A drone's spray heads stick out at the ends of its booms, where people walk into them. A coloured band round each head's motor should make it easy to see and soft to touch.

- The motor is a plain cylinder, 50 mm across. Datum: the upper edge of the spray shroud that is glued round its lower end; that edge is 55 mm across.
- 20 mm of the motor is bare above that edge.
- The band should leave no step at the shroud that catches clothes or dirt.
- No screws, and no adhesive: the motor's case is sealed and must not be drilled.
- It may not creep up in vibration.
- Spray chemicals, sun, hosing.
- 40,000 a year.

An elastic band can hold itself, which answers both the ban on screws and the ban on glue. I mould it in TPU with a bore of 48.8 to 49.1 mm. On the 50 mm motor it is stretched by about 2%, so it grips all round and doesn't creep, yet goes on by hand.

Its outside is moulded at about 55 mm and grows to about 56 mm on the motor, within 0.5 mm a side of the shroud's edge. Its lower end sits on that edge, so there is hardly a step. That makes the wall about 3 mm, thick enough to feel soft. It is 12 mm high, which leaves part of the bare motor free to shed heat.

Bore and outside taper slightly in the mould's direction, so it comes off a plain core. The colour is orange, all the way through.

The part in CadQuery (millimetres):

```python
"""Atomizer ring. z points up the motor, and the shroud's upper edge is at z = -31."""

import cadquery as cq

RING_Z = (-19, -31)

result = (
    cq.Workplane("XZ")
    .polyline([(24.4, RING_Z[0]), (27.6, RING_Z[0]), (27.4, RING_Z[1]), (24.55, RING_Z[1])])
    .close()
    .revolve(360, (0, 0, 0), (0, 1, 0))
)
```
